Lying on the two rear arms of a racing quadcopter, this tie joins the motors at (±89.3, 68.5) from the frame's centre (y to the rear) and has to pass a 100 N sideways knock from one to the other. Both motors stand on it, each with four M3 screws on a 16 x 19 mm cross at 45 degrees to an arm swept 34 degrees, and with a shaft clip up to 7 mm across. The body's roof lies on the same level, and its tail has two lobes, one on each side, from x 9.5 to 17 at their ends (y 76.2) and from x 7.4 to 19.5 at their roots (y 68), which the tie must go round and so be located by; 500 are needed a year.

Going round the tail sets the strength. The crank's middle is 10.6 mm behind the line between the motors, and its section is 4.5 x 4 mm. A 100 N knock therefore gives 1,060 / 13.5 + 100 / 18, about 84 MPa, which 7075-T6 takes easily. The bends round the two lobes stay solid; the straight bars outside them and the short web between them are pocketed from below to a 1 mm skin.

It is routed from 4 mm plate, with corner radii that a cutter can reach. The crank passes the tail's lobes with 0.6 mm of play, which keys the brace sideways and lets it drop on.

A motor needs a level seat, so each end is a whole pad: three lobes, with the fourth running into the bar. Radial slots take both pitches of the screw pattern, and an 8 mm hole clears the shaft clip.

CAD program (build123d, mm):

```python
"""Rear brace."""

from math import acos, cos, degrees, radians, sin
from build123d import *

BRACE_T = 4
WHEELBASE, DIAGONAL_ANGLE = 225, 37.5
MOTOR_X = WHEELBASE / 2 * cos(radians(DIAGONAL_ANGLE))
MOTOR_Y = WHEELBASE / 2 * sin(radians(DIAGONAL_ANGLE))
FRONT_SWEEP, REAR_SWEEP = 33.5, 34
MOTOR_PATTERN = (16, 19)  # four M3 on the 16 x 19 cross of 22xx to 25xx motors
MOTOR_HOLE, MOTOR_SLOT_W, MOTOR_SLOT_ANGLE = 8, 3.1, 45
LOBE_W, LOBE_REACH, LOBE_R, LOBE_FILLET = 7.2, 12.7, 3.4, 5
REAR_BRACE_FRONT = [(7, 68.7, 1.5), (9, 76.8, 2.5), (17.5, 76.8, 2.5), (19.8, 71.3, 1.5), (73, 67.8, 20), (84.6, 64.3, 3)]
REAR_BRACE_BACK = [(86.4, 74, 3.5), (76, 73.1, 30), (24, 76.5, 8), (18.5, 81.3, 4), (8.5, 81.3, 4), (4.5, 78, 2)]
BRACE_SKIN = 1  # over the pockets that lighten them from below
REAR_BRACE_POCKETS = [((24, 73.8, 1.5), (75, 70.4, 1.5))]
REAR_BRACE_MIDDLE = (2.5, 73.3, 3.1)


def mirrored(corners):
    """The other half of an outline, running back."""
    return [(-x, y, r) for x, y, r in reversed(corners)]


def outline(corners):
    """A face through corners (x, y, radius)."""
    with BuildSketch(mode=Mode.PRIVATE) as face:
        turn = sum(a[0] * b[1] - a[1] * b[0] for a, b in zip(corners, corners[1:] + corners[:1]))
        Polygon(*[c[:2] for c in (corners if turn > 0 else corners[::-1])], align=None)
        for x, y, r in corners:
            if r:
                fillet(face.vertices().sort_by_distance((x, y, 0))[0], r)
    return face.sketch


def teardrop(start, end):
    """A face between two round ends, each (x, y, radius), with straight flanks tangent to both."""
    way = Vector(end[:2]) - Vector(start[:2])
    flank = degrees(acos((start[2] - end[2]) / way.length))
    rim = lambda at, angle: Vector(at[:2]) + way.normalized().rotate(Axis.Z, angle) * at[2]
    with BuildSketch(mode=Mode.PRIVATE) as face:
        with BuildLine():
            ThreePointArc(rim(start, flank), rim(start, 180), rim(start, -flank))
            Line(rim(start, -flank), rim(end, -flank))
            ThreePointArc(rim(end, -flank), rim(end, 0), rim(end, flank))
            Line(rim(end, flank), rim(start, flank))
        make_face()
    return face.sketch


def brace_pockets(pockets, middle):
    """The right half's pockets, their mirror images, and the one across the middle."""
    return [teardrop(*ends) for ends in (*pockets, *map(mirrored, pockets), (middle, *mirrored([middle])))]


def motor_place(side, end, z=0):
    """A motor's axis with x along its arm; side is 1 or -1 in x, end is -1 at the front and 1 at the rear."""
    sweep = end * (REAR_SWEEP if end > 0 else FRONT_SWEEP)
    return Location((side * MOTOR_X, end * MOTOR_Y, z), (0, 0, sweep if side > 0 else 180 - sweep))


def motor_slots(place, angles):
    """Radial slots that take both pitches of the motor pattern."""
    with BuildSketch(mode=Mode.PRIVATE) as slots:
        with Locations(*[place * Rot(0, 0, a) * Pos(sum(MOTOR_PATTERN) / 4, 0) for a in angles]):
            SlotCenterToCenter((MOTOR_PATTERN[1] - MOTOR_PATTERN[0]) / 2, MOTOR_SLOT_W)
    return slots.sketch


ALL_SLOTS = [MOTOR_SLOT_ANGLE + 90 * k for k in range(4)]

pad = []
for angle in (-135, -45, 45):  # the fourth lobe runs into the bar
    lobe = motor_place(1, 1) * Rot(0, 0, angle)
    for x, y, r in ((LOBE_REACH, -LOBE_W / 2, LOBE_R), (LOBE_REACH, LOBE_W / 2, LOBE_R), (LOBE_W / 2, LOBE_W / 2, LOBE_FILLET)):
        at = (lobe * Pos(x, y)).position
        pad.append((at.X, at.Y, r))
half = REAR_BRACE_FRONT + pad[:-1] + REAR_BRACE_BACK
with BuildPart() as brace:
    with BuildSketch():
        add(outline(half + mirrored(half)))
        for side in (1, -1):
            add(motor_slots(motor_place(side, 1), ALL_SLOTS), mode=Mode.SUBTRACT)
    extrude(amount=BRACE_T)
    with Locations(motor_place(1, 1), motor_place(-1, 1)):
        Hole(MOTOR_HOLE / 2)
    with BuildSketch():
        add(brace_pockets(REAR_BRACE_POCKETS, REAR_BRACE_MIDDLE))
    extrude(amount=BRACE_T - BRACE_SKIN, mode=Mode.SUBTRACT)

result = brace.part
```
